We need a soft seat for the ball-ended pin on which a skateboard truck steers.

The pin is aluminium, with a ball end of radius 5.5 and a shank that widens at 4° a side below it. The metal socket has a hemispherical floor of radius 8 and straight walls that end 6 below the ball's centre. In a full turn the pin tilts 14° from the socket's axis; most riding uses a few degrees.

Up to 750 N presses the ball into the seat. Grit and water get in, nobody greases it, and it must stay put when the truck is taken apart. 16,000 a year.

The seat has to let the pin rock, damp road buzz and run dry, so it is moulded in TPU. At 750 N the ball's 95 mm² of projected area bears about 8 MPa, and the socket keeps the material from spreading.

The outside follows the socket at radius 8 and grows to 8.1 at the mouth. That light squeeze holds the cup in place. The inside has a radius of 5.55, which leaves the ball 0.05.

A straight bore would grip the widening shank at once. The bore therefore flares at 14° a side and leaves about 0.75 round the shank at the mouth. The pin tilts some 10° freely; beyond that it squeezes the 1.5 wall. A cup as deep as the socket, flared at 10°, would not allow the full 14°: the shank's side would then stand 5.5/cos 18° + 6 tan 18° = 7.7 from the socket's axis at the mouth, 1.0 into the wall, and leave it under 0.3 inside the socket's 8. That crushes the lip. The cup therefore ends 3 below the ball's centre. At full tilt the shank's side stands 5.5/cos 18° + 3 tan 18° = 6.8 from the axis at the cup's mouth and squeezes the wall by 0.3, which is a soft resistance. Below the cup, the shank would clear the socket's bare edge by only 0.25. The designers of the baseplate and the link, which hold the sockets, are asked for a 1 mm chamfer on that edge, so that the shank clears the metal by over 0.5. Wear there is to be tested. The model below leaves out the socket and its chamfer.

With its widest section at the mouth, the cup leaves a mould parted at that face, without undercuts.

The part in CadQuery (millimetres):

```python
"""Pivot cup."""

import math
import cadquery as cq

PIVOT_R, CUP_R, CUP_DEPTH = 5.5, 8, 3

r, flare = PIVOT_R + 0.05, math.radians(14)
start = (r * math.cos(flare), r * math.sin(flare))
mid = (math.pi / 2 + flare) / 2

cup = (
    cq.Workplane("XZ")
    .moveTo(0, r)
    .threePointArc((r * math.cos(mid), r * math.sin(mid)), start)
    .lineTo(start[0] + (CUP_DEPTH + start[1]) * math.tan(flare), -CUP_DEPTH)
    .lineTo(CUP_R + 0.1, -CUP_DEPTH)
    .lineTo(CUP_R, 0)
    .threePointArc((CUP_R * math.sqrt(0.5), CUP_R * math.sqrt(0.5)), (0, CUP_R))
    .close()
    .revolve(360, (0, 0, 0), (0, 1, 0))
)

result = cup
```
